This gear takes the drive of a robot's waist from a side-mounted motor to the hollow input shaft of the main reducer.

Datum is the shaft's flange, z up. The flange is 116 across, with six M6 threads on a 100 circle. Above it the shaft is 79.98 in diameter up to z = 31. The pinion has 30 teeth of module 2 at 20°, spans z = −2 to 22 and stands 150 mm off the axis. We need 4:1.

The room is 276 across and ends at z = 25. It is greased and closed.

Peak torque on this gear is 141 N m, in both directions with frequent reversals, at up to 700 rpm. Backlash shows up at the end of a long arm, so keep it small. One per robot, 120 a year.

Ratio and pinion set 120 teeth of module 2, which gives a pitch circle of 240 and the 150 mm centre distance. The tooth force is 141 / 0.12 = 1,175 N. On a 20 mm face that is about 65 MPa at the tooth root, so wear from constant reversing matters more than strength. I take 42CrMo4, hobbed and then induction hardened.

The teeth span z = 0 to 20, inside the pinion's width at both ends, so small height errors lose no contact. They are cut 0.08 thin for backlash.

The gear is hobbed on its 80 mm bore, which is ground after hardening and centres it on the shaft. For that grinding the gear is held by its teeth, on pins in the gaps, which keeps the teeth true to the axis.

Inside the rim the web is only 10 thick. That saves about 2.3 kg of rotating steel and sinks the M6 heads below the rim's top face, clear of the roof.

CAD program (build123d, mm):

```python
"""Centre gear."""

import math
from collections import namedtuple
from build123d import *

def polar(radius, angle, about=(0, 0)):
    return about[0] + radius * math.cos(math.radians(angle)), about[1] + radius * math.sin(math.radians(angle))


def circle_of(d, count, first=0, about=(0, 0)):
    return [polar(d / 2, first + 360 * k / count, about) for k in range(count)]


LEAD_IN = 0.5
RAMP, RAMP_ANGLE = 3, 30  # leads an O-ring into its bore
PITCH = {3: 0.5, 4: 0.7, 5: 0.8, 6: 1, 8: 1.25, 10: 1.5, 12: 1.75, 16: 2}
TAP_DRILL = {3: 2.5, 4: 3.3, 5: 4.2, 6: 5, 8: 6.8, 10: 8.5, 12: 10.2, 16: 14}
CLEAR = {3: 3.4, 4: 4.5, 5: 5.5, 6: 6.6, 8: 9, 10: 11, 12: 13.5, 16: 17.5}
SUNK_HEAD = 2.24  # ISO 10642, times the thread
MODULE = 2
GEAR_TEETH = 120
BACKLASH = 0.08
GEAR_WIDE = 20
GEAR_WEB = 10
GEAR_BORE = 80
GEAR_SCREWS = circle_of(100, 6)


def outline(corners, z=0, inset=0):
    """A closed outline, anticlockwise through corners (x, y, radius), moved inward by inset."""
    points, bends = [Vector(c[0], c[1], z) for c in corners], []
    for k, point in enumerate(points):
        come, go = (point - points[k - 1]).normalized(), (points[(k + 1) % len(points)] - point).normalized()
        turn = math.atan2(come.cross(go).Z, come.dot(go))
        side, left = math.copysign(1, turn), Vector(0, 0, 1).cross(come + go).normalized()
        point += left * (inset / math.cos(turn / 2))
        radius = max(corners[k][2] - side * inset, 1) if corners[k][2] else 0
        reach = radius * math.tan(abs(turn) / 2)
        bends.append((point - come * reach, point + left * (side * radius * (1 / math.cos(turn / 2) - 1)), point + go * reach))
    edges = []
    for (start, middle, end), after in zip(bends, bends[1:] + bends[:1]):
        if (end - start).length > 1e-6:
            edges.append(Edge.make_three_point_arc(start, middle, end))
        if (after[0] - end).length > 1e-6:
            edges.append(Edge.make_line(end, after[0]))
    return Wire(edges)


def turned(profile):
    """A solid of revolution about Z through corners (radius, z) or (radius, z, rounding)."""
    return Solid.revolve(Face(outline([(*p, 0)[:3] for p in profile])).rotate(Axis.X, 90), 360, Axis.Z)


Cut = namedtuple("Cut", "kind name axis points d top floor rough pitch", defaults=[0, 0])


def drilled(name, axis, points, d, top, floor):
    return Cut("drill", name, axis, points, d, top, floor)


def in_space(axis, point, level):
    u, v = point
    return Vector({"X": (level, u, v), "Y": (u, level, v), "Z": (u, v, level)}[axis])


def tool_way(cut):
    return in_space(cut.axis, (0, 0), math.copysign(1, cut.top - cut.floor))


def pilot_hole(cut):
    """Diameter and full depth of the drill that a hole starts with."""
    depth = abs(cut.top - cut.floor)
    if cut.kind == "tap":
        return TAP_DRILL[cut.d] if cut.pitch == PITCH[cut.d] else cut.d - cut.pitch, depth + 3 * cut.pitch
    if cut.kind == "ream":
        return cut.d - (0.2 if cut.d < 13 else 0.5), depth + 0.5
    return CLEAR[cut.d] if cut.kind == "countersink" else cut.d, depth


def machine(cuts):
    """Takes these features off the part that is being built."""
    for cut in cuts:
        depth = abs(cut.top - cut.floor)
        if cut.kind == "plane":
            a, b = (in_space(cut.axis, (cut.points[0][0] + s * cut.d[0] / 2, cut.points[0][1] + s * cut.d[1] / 2), level) for s, level in ((-1, cut.top), (1, cut.floor)))
            add(Solid.make_box(*(abs(v) for v in b - a), Plane(tuple(map(min, zip(a, b))))), mode=Mode.SUBTRACT)
            continue
        r, (drill, drill_depth) = cut.d / 2, pilot_hole(cut)
        point = [(0, -drill_depth - 0.3 * drill), (drill / 2, -drill_depth)]
        side = {"seat": [(0, -depth), (r, -depth), (r, -LEAD_IN), (r + LEAD_IN, 0)],
                "ring seat": [(0, -depth), (r, -depth), (r, -RAMP), (r + RAMP * math.tan(math.radians(RAMP_ANGLE)), 0)],
                "drill": [*point, (r, 0)],
                "fixture": [*point, (r, 0)],
                "countersink": [*point, (drill / 2, drill / 2 - SUNK_HEAD * r), (SUNK_HEAD * r, 0)],
                "tap": [*point, (drill / 2, -depth), (r, -depth), (r, 0)],
                "ream": [*point, (drill / 2, -depth), (r, -depth), (r, 0)]}.get(cut.kind, [(0, -depth), (r, -depth), (r, 0)])
        tool = turned([(r + depth, -2 * depth), (r + depth, depth), (r - 2 * depth, depth)] if cut.kind == "edge" else [*side, (0, 0)])
        add([Plane(in_space(cut.axis, p, cut.top), z_dir=tool_way(cut)).location * tool for p in cut.points], mode=Mode.SUBTRACT)


Round = namedtuple("Round", "outside inside cuts", defaults=[(), ()])


def broken(corners, hollow=False):
    """A turned contour (radius, z) with its chamfers."""
    points = [Vector(d / 2, z) for d, z, *_ in corners]
    toward = Vector(1 if hollow else -1, 0)
    path, out = [points[0] + toward, *points, points[-1] + toward], []
    for k, corner in enumerate(corners):
        size = corner[2] if len(corner) > 2 else 0
        near = [points[k] + (path[k + s] - points[k]).normalized() * size for s in (0, 2)] if size else [points[k]]
        out += [(p.X, p.Y) for p in near]
    return out


def round_piece(shape):
    outside = broken(shape.outside)
    inside = broken(shape.inside, True) if shape.inside else []
    low, high = outside[0][1], outside[-1][1]
    with BuildPart() as part:
        with BuildSketch(Plane.XZ):
            Polygon((0, low), *outside, (0, high), align=None)
            if inside:
                Polygon((0, inside[0][1]), *inside, (0, inside[-1][1]), align=None, mode=Mode.SUBTRACT)
        revolve(axis=Axis.Z)
        machine(shape.cuts)
    return part.part


GEAR_D = MODULE * (GEAR_TEETH + 2)
GEAR_BLANK = Round([(GEAR_D, 0), (GEAR_D, GEAR_WIDE)], [(GEAR_BORE, 0, LEAD_IN), (GEAR_BORE, GEAR_WEB, LEAD_IN), (GEAR_D - 40, GEAR_WEB), (GEAR_D - 30, GEAR_WIDE)],
                   [drilled("screws", "Z", GEAR_SCREWS, CLEAR[6], GEAR_WEB, -1)])


def tooth_gaps(teeth, wide):
    """What the hob takes out of a spur gear: involute flanks at 20 degrees, a tooth on +x."""
    pitch = MODULE * teeth / 2
    base, root, tip = pitch * math.cos(math.radians(20)), pitch - 1.25 * MODULE, pitch + 1.2 * MODULE
    involute = lambda r: math.degrees(math.tan(a := math.acos(base / r)) - a)
    half = lambda r: 90 / teeth + math.degrees(BACKLASH / 2 / pitch) - involute(pitch) + involute(r)
    start, middle = max(base + 0.01, root + 0.35 * MODULE), 180 / teeth
    radii = [start + (tip - start) * k / 4 for k in range(5)]
    flanks = [[Vector(polar(r, middle + s * half(r))) for r in radii] for s in (-1, 1)]
    feet = [Vector(polar(root, middle + s * (half(start) - math.degrees(0.25 * MODULE / root)))) for s in (-1, 1)]
    gap = Face(Wire([*(Edge.make_spline(f) for f in flanks), Edge.make_line(flanks[0][-1], flanks[1][-1]), Edge.make_line(*feet),
                     *(Edge.make_tangent_arc(foot, foot - other, f[0]) for foot, other, f in zip(feet, feet[::-1], flanks))]))
    return [Pos(0, 0, -1) * Rot(0, 0, 360 * k / teeth) * Solid.extrude(gap, (0, 0, wide + 2)) for k in range(teeth)]


with BuildPart() as part:
    add(round_piece(GEAR_BLANK))
    add(tooth_gaps(GEAR_TEETH, GEAR_WIDE), mode=Mode.SUBTRACT)

result = part.part
```
